- Turns the table of a small hand-cranked rotary table: 72 turns of the worm to one of the table.
- Worm: hardened steel, single start, right hand, 20° flanks, pitch diameter 12 mm, lead 1.885 mm. Its axis is 27.6 mm from the wheel's. It is swung in and out of mesh, and its height can shift as the mesh is set.
- Datum: the hub face under the table, z = 0. The worm's axis is at z −4.
- The wheel centres on a 19.98 mm spigot and is held from below by six M3 cap screws, on a 14.5 mm radius, that reach into the hub.
- The floor of the gear room is at z −9. Nothing may touch it.
- Torque: 11 N m with the table's drag, at hand speed.
- Packed with grease; 2,000 a year.

The distances fix the module: 2 x (27.6 − 6) / 72 = 0.6 mm. At 11 N m the tooth force is 11 / 0.0216 = 510 N, which is a lot for teeth this small.

The teeth are hobbed straight through at the worm's lead angle of 2.9°, with no throat. The worm's height then does not matter, which suits a worm that shifts while it is set. The price is point contact, at an estimated 2,250 MPa when one tooth carries it all. Bronze or soft iron would flow, so the wheel is 42CrMo4, nitrided. Wear is still to be tested.

The blank is a plain ring, 44.4 mm across and 8 mm wide, so the hob runs out at both sides and 1 mm stays free above the floor. The screw heads sink into seats 3.3 mm deep, over 4.7 mm of solid steel. The bore is ground after nitriding, true to the teeth. A chamfer at its upper edge clears the corner of the spigot.

CAD program (CadQuery, mm):

```python
"""Worm wheel. Here z = 0 is its underside; the hub face, z = 0 in the brief, is at z = 8."""

from math import acos, atan, cos, degrees, pi, radians, sin, tan
import cadquery as cq

EDGE = 0.5
SPIGOT_D = 20
MODULE = 0.6
TEETH = 72
FLANK = 20
WORM_PD = 12
WHEEL_W, WHEEL_SCREW_R, WHEEL_SEAT_D, WHEEL_SEAT = 8, 14.5, 6.5, 3.3
LEAD_ANGLE = degrees(atan(MODULE / WORM_PD))
WHEEL_D = MODULE * (TEETH + 2)
CLEAR = {3: 3.4, 4: 4.5, 5: 5.5, 6: 6.6}  # ISO 273 medium


def polar(r, angle):
    return r * cos(radians(angle)), r * sin(radians(angle))


WHEEL_SCREWS = [polar(WHEEL_SCREW_R, a) for a in range(0, 360, 60)]


def tooth_gap(z):
    """The section between two of the wheel's teeth, z from its middle plane."""
    pitch_r, flank = MODULE * TEETH / 2, radians(FLANK)

    def involute(r, hand):
        roll = acos(pitch_r * cos(flank) / r)
        half = pi / 2 / TEETH - tan(flank) + flank + tan(roll) - roll
        return polar(r, degrees(pi / TEETH + z * tan(radians(LEAD_ANGLE)) / pitch_r + hand * half))

    left, right = [[involute(pitch_r + k * MODULE, hand) for k in (-1.25, 0, 1.25)] for hand in (-1, 1)]
    return (
        cq.Workplane("XY", origin=(0, 0, WHEEL_W / 2 + z))
        .moveTo(*left[0])
        .threePointArc(left[1], left[2])
        .lineTo(*right[2])
        .threePointArc(right[1], right[0])
        .close()
        .val()
    )


end = WHEEL_W / 2 + EDGE
gap = cq.Solid.makeLoft([tooth_gap(z) for z in (-end, 0, end)])
gaps = cq.Workplane("XY").polarArray(0, 0, 360, TEETH).eachpoint(lambda loc: gap.moved(loc), True)

wheel = (
    cq.Workplane("XY")
    .circle(WHEEL_D / 2)
    .circle(SPIGOT_D / 2)
    .extrude(WHEEL_W)
    .faces(">Z")
    .edges(cq.selectors.RadiusNthSelector(0))
    .chamfer(EDGE)
    .cut(gaps)
)
wheel = wheel.pushPoints(WHEEL_SCREWS).circle(CLEAR[3] / 2).cutBlind(WHEEL_W)
wheel = wheel.pushPoints(WHEEL_SCREWS).circle(WHEEL_SEAT_D / 2).cutBlind(WHEEL_SEAT)

result = wheel
```
